A robot's forked wrist carries a tilting unit, its motor and its gears. From the tilt axis's middle, x forward and y left: the forearm's flange bears at x = -480, with a 160 mm spigot, sixteen M10 screws on a 191 mm circle and a 10 mm dowel. The unit is 144 mm wide at the axis and 174 mm from 113 mm ahead of it, sweeps 160 mm behind the axis, and hangs in taper roller bearings of 165 x 29 mm with shoulders at y = ±93 and 140 x 12 mm seals inboard. Gears fill the right side from y = -115 outward: pinion bearings of 52 x 15 and 40 x 12 mm at x = -134 and -235.25, and the motor's axis at x = -309.5. The motor is 130 mm square and 225 mm long, with a 110 mm spigot. A 170 x 12 mm seal, flush with y = 138, closes the left bearing outboard. Covers bear at y = -160, with ten M6 screws and two 6 mm dowels, and at y = 138, with eight M6 screws. Under the left one, a socket for the lead of a second motor, inside the unit, bears at y = 104 with two M4 screws 48 mm apart. A 235 kg load acts at x = 500; the forearm twists with up to 2,900 N m. 400 a year.

The motor lies across the housing. From its face at y = -90 it ends at 135 mm, inside the left cheek's face at 138 mm, so its body doesn't stick out.

Such a shape, with a motor room, a gear case and a fork, suits a sand casting: ductile iron, poured flat round a core for each of the three. At 400 a year the pattern pays. The wall inboard of the gears is 25 mm thick, and it holds the pinions' inner bearings and the motor's spigot.

The load bends the forearm joint with 235 x 9.81 x 0.98 = 2.3 kN m, about 3 kN on the worst of the sixteen screws.

The main machining comes from three sides. The main bearing seats are ground, and the pinion seats and the motor's spigot are held in position, because they set the gears' centres. Each bearing shoulder is relieved 5 mm deep for the cage. The right bearing shares the gears' oil; the left one lies between two seals and gets a grease nipple from below.

CAD program (CadQuery, mm):

```python
"""Wrist housing."""

import math
import cadquery as cq


def polar(radius, angle, centre=(0, 0)):
    return centre[0] + radius * math.cos(math.radians(angle)), centre[1] + radius * math.sin(math.radians(angle))


def ring(d, count, first=0, centre=(0, 0)):
    return [polar(d / 2, first + 360 * k / count, centre) for k in range(count)]


def grid(u, v, centre=(0, 0)):
    return [(centre[0] + a * u / 2, centre[1] + b * v / 2) for a, b in ((1, 1), (-1, 1), (-1, -1), (1, -1))]


def oblong(u, v, r, centre=(0, 0)):
    return [(*p, r) for p in grid(u - 2 * r, v - 2 * r, centre)]


STOCK = 3  # left on cast faces that are machined
DRAFT = 1.5
LEAD_IN = 0.6
PRESS = 0.04
SNUG = 0.02  # a light press, for the pinion bearings' outer rings
MARK = (4, 2)
PITCH = {4: 0.7, 6: 1, 8: 1.25, 10: 1.5}

PILOT = 5  # length of the forearm's spigot
DOWEL, COVER_DOWEL = (10, 24), (6, 16)
MOTOR_CORNERS, MOTOR_FLANGE = 165, 14
MOTOR_SCREWS = (145, 8, 25)  # circle, thread, length
MOTOR_SPIGOT = (110, 9)  # diameter, depth
OUTPUT_STAGE, SECOND_STAGE, FIRST_STAGE = (4, 14, 53), (2.5, 14, 67), (1.5, 14, 85)  # module, pinion, wheel
STAGES = (OUTPUT_STAGE, SECOND_STAGE, FIRST_STAGE)
WHEEL_HUB = 9
GEAR_WALL = 25
GEAR_SPLIT = 45
GEAR_RIM = 16
OUTPUT_SHAFT_BEARING, SECOND_SHAFT_BEARING = (25, 52, 15), (17, 40, 12)
MAIN_BEARING = (120, 165, 29)
MAIN_RELIEF = (154, 5)
SHIMS = (150, 2)  # the pack that sets the taper bearings' preload: outside, thickness


def train(angles):
    """Centres of the output pinion, the second pinion and the motor."""
    centres = [(0, 0)]
    for (module, pinion, wheel), angle in zip(STAGES, angles):
        centres.append(polar(module * (pinion + wheel) / 2, angle, centres[-1]))
    return centres[1:]


TILT_SEAL = (115, 140, 12)
JOURNAL_SEAL = (135, 170, 12)
WRIST_FLANGE_D = 214
WRIST_SPIGOT = 160
WRIST_REAR = -480  # from the wrist centre
WRIST_SCREWS, WRIST_DOWEL = ring(191, 16, 11.25), [polar(95.5, 90)]
TRAIN_5_ANGLES, FLOOR_5 = (180, 180, 180), -115
TRAIN_5 = train(TRAIN_5_ANGLES)
CASE_5 = [(0, 0, 129), (-350, 0, 68)]
CASE_5_SCREWS = [polar(120, a) for a in (-90, -30, 30, 90)] + [(x, s * z) for x, z in ((-135, 98), (-265, 75), (-388, 45)) for s in (1, -1)]
CASE_5_DOWELS = [(120, 0), (-409, 0)]
LEFT_CHEEK = [(0, 0, 110), (-150, 288, -200), (*TRAIN_5[2], 107), (-150, -288, -200)]
LEFT_FACE = 138
LEFT_SCREWS = [polar(100, a) for a in (-70, 0, 70)] + [polar(98, a, TRAIN_5[2]) for a in (110, 180, 250)] + [(-150, 78), (-150, -78)]
LEAD_WAY, LEAD_FLOOR = oblong(210, 110, 20, (-203, 0)), 104  # a pocket in the left cheek, where the lead of the motor inside the tilting unit is coupled to the harness
COUPLING_AT = (-178, 0)
COUPLING_HOLES = grid(0, 48, COUPLING_AT)[1:3]
FORK_GAP, FORK_BOSS, CROTCH, MOTOR_5_ROOM = 90, 76, -202, 178
WRIST_ROWS = [(-470, -103, 103, 103, 2), (-440, -108, 108, 101, 2.3), (-390, -130, 140, 101, 3), (-304, -148, 170, 103, 4), (-200, -148, 170, 98, 4), (-110, -148, 170, 90, 4)]
WRIST_CORE = [(-454, 0, 146, 146, 70), (-432, 4, 178, 174, 74), (-385, 12, 194, 178, 58), (-290, 12, 194, 182, 38), (CROTCH - 11, 12, 194, 174, 38)]


def across(axis, level):
    """A workplane square to an axis."""
    name, origin = {"X": ("YZ", (level, 0, 0)), "Y": ("XZ", (0, level, 0)), "Z": ("XY", (0, 0, level))}[axis]
    return cq.Workplane(name, origin=origin)


def sign(side):
    return -1 if side[0] == "-" else 1


def way(side):
    return cq.Vector(*(sign(side) * (side[-1] == axis) for axis in "XYZ"))


def spots(side, level, points):
    """Places on a face, each with its z out of the face."""
    plane = across(side[-1], level).plane
    return [cq.Plane(plane.toWorldCoords(p), plane.xDir, way(side)).location for p in points]


def grown(outline, by):
    return [(u, v, r + by) for u, v, r in outline]


def belt(axis, level, outline):
    """A closed wire around circles (u, v, radius); a negative radius bends it inwards."""
    wire = across(axis, level)
    if len(outline) == 1:
        u, v, r = outline[0]
        return wire.moveTo(u, v).circle(r)
    runs = []
    for (u0, v0, r0), (u1, v1, r1) in zip(outline, outline[1:] + outline[:1]):
        a, b = cq.Vector(u0, v0), cq.Vector(u1, v1)
        along, lean = (b - a).normalized(), (r0 - r1) / (b - a).Length
        out = along * lean + cq.Vector(along.y, -along.x) * math.sqrt(1 - lean ** 2)
        runs.append((a + out * r0, b + out * r1))
    wire = wire.moveTo(runs[0][0].x, runs[0][0].y)
    for (_, b), (c, _) in zip(runs, runs[1:] + runs[:1]):
        wire = wire.lineTo(b.x, b.y).tangentArcPoint((c.x, c.y), relative=False)
    return wire.close()


def stack(axis, *sections):
    """A solid with straight walls from section to section: (level, outline)."""
    return cq.Workplane(obj=cq.Solid.makeLoft([belt(axis, level, outline).val() for level, outline in sections], True))


def slab(axis, outline, start, end, edge=0):
    """An outline drawn from start to end, its far edge rounded."""
    length = end - start
    solid = belt(axis, start, outline).extrude(-length if axis == "Y" else length)  # the XZ plane faces -y
    if edge:
        solid = solid.faces((">" if end > start else "<") + axis).edges().fillet(edge)
    return solid


def rod(axis, d, start, end, at=(0, 0), edge=0):
    return slab(axis, [(*at, d / 2)], start, end, edge)


def running(lengths):
    totals = [0]
    for length in lengths:
        totals.append(totals[-1] + length)
    return totals


def full_section(x, y0, y1, high, n):
    """A rounded section across x, drafted both ways from z = 0. n: 2 is an ellipse, 6 nearly square."""
    y, half, edges, count = (y0 + y1) / 2, (y1 - y0) / 2, [], 20
    lean = math.tan(math.radians(DRAFT)) * high
    turns = [k * math.pi / 400 for k in range(401)]
    rise = [math.sin(t) ** (2 / n) if 0 < k < 400 else 0 for k, t in enumerate(turns)]
    for top in (high, -high):
        fine = [cq.Vector(x, y + (half - lean * r) * math.copysign(abs(math.cos(t)) ** (2 / n), math.cos(t)), top * r) for t, r in zip(turns, rise)]
        run = running((b - a).Length for a, b in zip(fine, fine[1:]))
        points = [fine[0]]
        for k in range(1, count):
            s = run[-1] * k / count
            i = sum(r <= s for r in run) - 1
            points.append(fine[i] + (fine[i + 1] - fine[i]) * ((s - run[i]) / (run[i + 1] - run[i])))
        points.append(fine[-1])
        ends = [cq.Vector(0, -lean, s * top).normalized() * (run[-1] / count) for s in (1, -1)]
        edges.append(cq.Edge.makeSpline(points, tangents=ends, parameters=[float(k) for k in range(count + 1)], scale=False))
    return cq.Wire.assembleEdges(edges)


def flowing(rows, count=24):
    """A smooth body along x through rows (x, y0, y1, half height, n), lofted at even steps that never overshoot them."""
    steps = [math.hypot(b[0] - a[0], max(abs(v - u) for u, v in zip(a[1:4], b[1:4]))) for a, b in zip(rows, rows[1:])]
    rates = [[(v - u) / h for u, v in zip(a, b)] for a, b, h in zip(rows, rows[1:], steps)]
    slopes = [rates[0], *([2 * p * q / (p + q) if p * q > 0 else 0 for p, q in zip(a, b)] for a, b in zip(rates, rates[1:])), rates[-1]]
    starts, sections = running(steps), []
    for i in range(count):
        s = i * starts[-1] / (count - 1)
        k = min(sum(start <= s for start in starts), len(steps)) - 1
        t, h = (s - starts[k]) / steps[k], steps[k]
        row = [(1 + 2 * t) * (1 - t) ** 2 * a + t * (1 - t) ** 2 * h * p + t * t * (3 - 2 * t) * b + t * t * (t - 1) * h * q
               for a, b, p, q in zip(rows[k], rows[k + 1], slopes[k], slopes[k + 1])]
        sections.append(full_section(*row))
    return cq.Workplane(obj=cq.Solid.makeLoft(sections))


def turned(profile, places):
    """A half section (diameter, level), revolved and set at each place."""
    tool = cq.Workplane("XZ").polyline([(d / 2, z) for d, z in profile]).close().revolve(360, (0, 0, 0), (0, 1, 0))
    return tool.newObject([tool.val().moved(place) for place in places])


def flat(side, level, outline):
    """A face or pocket floor, milled within an outline."""
    return slab(side[1], outline, level, level + sign(side) * (STOCK + 1))


def seat(side, level, points, d, depth, lead=LEAD_IN):
    """Round seats with a flat floor and a lead-in."""
    mouth = [(d, -lead), (d + 2 * lead, 0)] if lead else [(d, 0)]
    return turned([(0, -depth), (d, -depth), *mouth, (0, 0)], spots(side, level, points))


def drilled(side, level, points, d, depth, drill=None):
    """Drilled holes. drill: (diameter, depth) of the hole under a thread or a reamed bore."""
    bit, deep = drill or (d, depth)
    profile = [(0, -deep - bit / 2 * math.tan(math.radians(90 - 140 / 2))), (bit, -deep)]
    if bit != d:
        profile += [(bit, -depth), (d, -depth)]
    return turned(profile + [(d, 0), (0, 0)], spots(side, level, points))


def tapped(side, level, points, d, depth):
    pitch = PITCH[d]
    return drilled(side, level, points, d, depth, (round(d - pitch + 0.01, 1), math.ceil(depth + 2 * pitch)))


def reamed(side, level, points, d, depth):
    return drilled(side, level, points, d, depth, (d - 0.2, depth + 2))


SPLIT_5, MOTOR_5_FACE = FLOOR_5 - GEAR_SPLIT, FLOOR_5 + GEAR_WALL
JOURNAL_END = WHEEL_HUB - FLOOR_5
TILT_SEAT = JOURNAL_END - SHIMS[1] - MAIN_BEARING[2]  # the shoulders of both tilt bearings
SEAL_SEAT = TILT_SEAT - MAIN_RELIEF[1]
NIPPLE = ("-Z", -LEFT_CHEEK[0][2], [(0, JOURNAL_END - 3)])

wrist_room = (
    rod("Y", MOTOR_5_ROOM, LEFT_FACE + 10, MOTOR_5_FACE + STOCK, TRAIN_5[2])
    .union(rod("Y", MOTOR_SPIGOT[0] - 2 * STOCK, 0, MOTOR_5_FACE - 7, TRAIN_5[2]))
    .union(rod("X", WRIST_SPIGOT - 2 * STOCK, WRIST_REAR - 10, TRAIN_5[2][0]))
    .union(stack("X", *((x, oblong(wide, high, r, (y, 0))) for x, y, wide, high, r in WRIST_CORE)))
    .union(slab("Y", LEAD_WAY, LEFT_FACE + 10, LEAD_FLOOR, edge=5))
)

# The casting
wrist = (
    flowing(WRIST_ROWS)
    .cut(slab("Z", oblong(400, 2 * FORK_GAP + 2, 55, (CROTCH + 200, 0)), -150, 150))
    .cut(cq.Workplane("XY").box(500, 200 - (LEFT_FACE - 6), 300, centered=False).translate((-500, LEFT_FACE - 6, -150)))
    .union(rod("X", WRIST_FLANGE_D, WRIST_REAR - STOCK, WRIST_REAR + 26, edge=4))
    .union(slab("Y", CASE_5, SPLIT_5 - STOCK, -FORK_GAP, edge=12))
    .union(slab("Y", LEFT_CHEEK, LEFT_FACE + STOCK, FORK_GAP, edge=8))
)
for s in (-1, 1):
    wrist = wrist.union(stack("Y", (s * (FORK_GAP + 1), [(0, 0, 99)]), (s * FORK_BOSS, [(0, 0, 82)])))
wrist = (
    wrist
    .cut(wrist_room)
    .cut(slab("Y", grown(CASE_5, -GEAR_RIM), SPLIT_5 - 10, FLOOR_5, edge=3))
    .cut(rod("Y", TILT_SEAL[1] - 2 * STOCK, -150, 150))
)
for s in (-1, 1):
    wrist = wrist.cut(rod("Y", MAIN_BEARING[1] - 2 * STOCK, s * (TILT_SEAT + STOCK), s * 150))

# Gear case face and right bearing
wrist = (
    wrist
    .cut(flat("-Y", SPLIT_5, grown(CASE_5, 8)))
    .cut(seat("-Y", FLOOR_5, [(0, 0)], MAIN_BEARING[1] - PRESS, -FLOOR_5 - TILT_SEAT))
)

# Seats of the two pinion shafts; the floor is relieved under the inner ring
for at, (_, d, width) in zip(TRAIN_5, (OUTPUT_SHAFT_BEARING, SECOND_SHAFT_BEARING)):
    wrist = (
        wrist
        .cut(seat("-Y", FLOOR_5, [at], d - SNUG, width))
        .cut(seat("-Y", FLOOR_5, [at], d - 6, width + 1, lead=0))
    )

# Gear cover threads and dowels
wrist = (
    wrist
    .cut(tapped("-Y", SPLIT_5, CASE_5_SCREWS, 6, 14))
    .cut(reamed("-Y", SPLIT_5, CASE_5_DOWELS, COVER_DOWEL[0], COVER_DOWEL[1] // 2))
)

# Cable cover face, journal seal and left bearing
wrist = (
    wrist
    .cut(flat("+Y", LEFT_FACE, grown(LEFT_CHEEK, 8)))
    .cut(seat("+Y", LEFT_FACE, [(0, 0)], *JOURNAL_SEAL[1:]))
    .cut(seat("+Y", LEFT_FACE - JOURNAL_SEAL[2], [(0, 0)], MAIN_BEARING[1] - PRESS, LEFT_FACE - JOURNAL_SEAL[2] - TILT_SEAT))
)

# Cage reliefs and seals
for side in ("-Y", "+Y"):
    wrist = (
        wrist
        .cut(seat(side, sign(side) * TILT_SEAT, [(0, 0)], *MAIN_RELIEF, lead=0))
        .cut(seat(side, sign(side) * SEAL_SEAT, [(0, 0)], TILT_SEAL[1], TILT_SEAL[2] + 1))
    )

# Coupling threads
wrist = wrist.cut(tapped("+Y", LEAD_FLOOR, COUPLING_HOLES, 4, 9))

# Motor 5: face, spigot seat, the way for the pinion and four threads
wrist = (
    wrist
    .cut(flat("+Y", MOTOR_5_FACE, [(*TRAIN_5[2], MOTOR_CORNERS / 2 + 1.5)]))
    .cut(seat("+Y", MOTOR_5_FACE, [TRAIN_5[2]], MOTOR_SPIGOT[0], MOTOR_SPIGOT[1] + 1))
    .cut(seat("+Y", MOTOR_5_FACE, [TRAIN_5[2]], 40, GEAR_WALL + 1, lead=0))
    .cut(tapped("+Y", MOTOR_5_FACE, ring(MOTOR_SCREWS[0], 4, 45, TRAIN_5[2]), MOTOR_SCREWS[1], MOTOR_SCREWS[2] - MOTOR_FLANGE + 3))
)

# Cable cover threads
wrist = wrist.cut(tapped("+Y", LEFT_FACE, LEFT_SCREWS, 6, 14))

# Forearm face, register, threads and dowel
wrist = (
    wrist
    .cut(flat("-X", WRIST_REAR, [(0, 0, WRIST_FLANGE_D / 2 + 8)]))
    .cut(seat("-X", WRIST_REAR, [(0, 0)], WRIST_SPIGOT, PILOT + 1))
    .cut(tapped("-X", WRIST_REAR, WRIST_SCREWS, 10, 20))
    .cut(reamed("-X", WRIST_REAR, WRIST_DOWEL, DOWEL[0], DOWEL[1] / 2 + 1))
)

# Zero mark, nipple thread and grease way
wrist = (
    wrist
    .cut(drilled("+X", LEFT_CHEEK[0][2], [(FORK_GAP + 12, 0)], *MARK))
    .cut(tapped(*NIPPLE, 6, 8))
    .cut(drilled(*NIPPLE, 4, 29))
)

result = wrist
```
